This sheet, stacked to 45 mm, forms the iron core that carries a servo rotor's magnets.

- Ten magnets round the core, flat-backed with 0.25 mm chamfers along the back's edges, 10.8 mm wide and 3.3 mm thick, bonded on and wrapped in a 0.2 mm band. Each must find its own place during bonding.
- Stator bore 44 mm; running gap 0.5 mm.
- Shaft seat 22.03 mm, with one keyway 4 mm wide whose floor is 9.85 mm from the axis. One magnet's middle must line up with it.
- Torque to the shaft: 7.16 N m peak, reversing.
- The pack is pressed on as a single piece.
- 2,700,000 sheets a year, at 30,000 motors.

Working inward from the stator, 22 - 0.5 - 0.2 - 3.3 puts the magnet seats 18 mm from the axis. The sheet is therefore ten-sided, with flats that match the flat magnet backs.

Between flats stand ribs 1.2 mm high. They leave 10.9 mm for each 10.8 mm magnet, so no bonding jig has to set the spacing. About 0.8 mm wide at the root, they are still thicker than the 0.5 mm sheet and punch cleanly.

The 22 mm bore gives 0.03 mm of press on the shaft. A 3.8 mm tab enters the keyway and sets the middle of one flat in line with it. It has only 0.1 mm of play on each side, so if its roots ran straight into the bore with their 0.25 mm rounding, the keyway's sharp edges would dig about 0.09 mm into the iron. A relief notch on each side of the tab, 0.8 mm wide and about 0.4 mm deep, therefore sets the rounding back beyond the shaft's surface. If the press fit slipped, peak torque would load the tabs with about 680 N, shared by 90 sheets.

M400-50A is stamped in a progressive die. Five half-sheared pegs at radius 14, about midway in the ring of iron, lock the sheets into a pack.

The part in CadQuery (millimetres):

```python
"""Rotor lamination."""

import math
import cadquery as cq

SHEET = 0.5
PEG_D = 1.5
PEG_HIGH = 0.25
PEG_PRESS = 0.02
POLES = 10
CORE_FLAT = 18
CORE_RIB_HIGH = 1.2
CORE_BORE = 22
CORE_CORNER = 0.25
ROTOR_PEG_RADIUS = 14
CORE_TAB = 3.8
CORE_TAB_TIP = 10.1
CORE_RELIEF = 0.8
CORE_RELIEF_FLOOR = 11.2  # from the axis
MAGNET_WIDTH = 10.8
MAGNET_PLAY = 0.1


def polar(radius, angle):
    return radius * math.cos(math.radians(angle)), radius * math.sin(math.radians(angle))


def pattern(radius, first, count):
    return [polar(radius, first + 360 / count * k) for k in range(count)]


ROTOR_PEGS = pattern(ROTOR_PEG_RADIUS, 360 / POLES, POLES // 2)


def turned_by(corners, angle):
    c, s = polar(1, angle)
    return [(x * c - y * s, x * s + y * c) for x, y in corners]


def interlocked(sheet, pegs):
    """One sheet, with a peg above and a pit below at each place."""
    pits = cq.Workplane("XY").pushPoints(pegs).circle(PEG_D / 2).extrude(PEG_HIGH)
    studs = (
        cq.Workplane("XY", origin=(0, 0, SHEET))
        .pushPoints(pegs)
        .circle((PEG_D + PEG_PRESS) / 2)
        .extrude(PEG_HIGH)
    )
    return sheet.cut(pits).union(studs)


def rotor_corners():
    """A flat for each pole, with a rib between each two that sets the magnets."""
    side, top = (MAGNET_WIDTH + MAGNET_PLAY) / 2, CORE_FLAT + CORE_RIB_HIGH
    flat = [(top, -side), (CORE_FLAT, -side), (CORE_FLAT, side), (top, side)]
    return [c for k in range(POLES) for c in turned_by(flat, 360 / POLES * k)]


def rotor_bore():
    tab = CORE_TAB / 2
    # a notch on each side keeps the tab's rounded roots clear of the keyway's edges
    notch = tab + CORE_RELIEF
    mouth = math.sqrt((CORE_BORE / 2) ** 2 - notch**2)
    return (
        cq.Workplane("XY")
        .moveTo(mouth, notch)
        .threePointArc((-CORE_BORE / 2, 0), (mouth, -notch))
        .lineTo(CORE_RELIEF_FLOOR, -notch)
        .lineTo(CORE_RELIEF_FLOOR, -tab)
        .lineTo(CORE_TAB_TIP, -tab)
        .lineTo(CORE_TAB_TIP, tab)
        .lineTo(CORE_RELIEF_FLOOR, tab)
        .lineTo(CORE_RELIEF_FLOOR, notch)
        .close()
        .extrude(SHEET)
    )


flat = (
    cq.Workplane("XY")
    .polyline(rotor_corners())
    .close()
    .extrude(SHEET)
    .cut(rotor_bore())
    .edges("|Z")
    .fillet(CORE_CORNER)
)

result = interlocked(flat, ROTOR_PEGS)
```
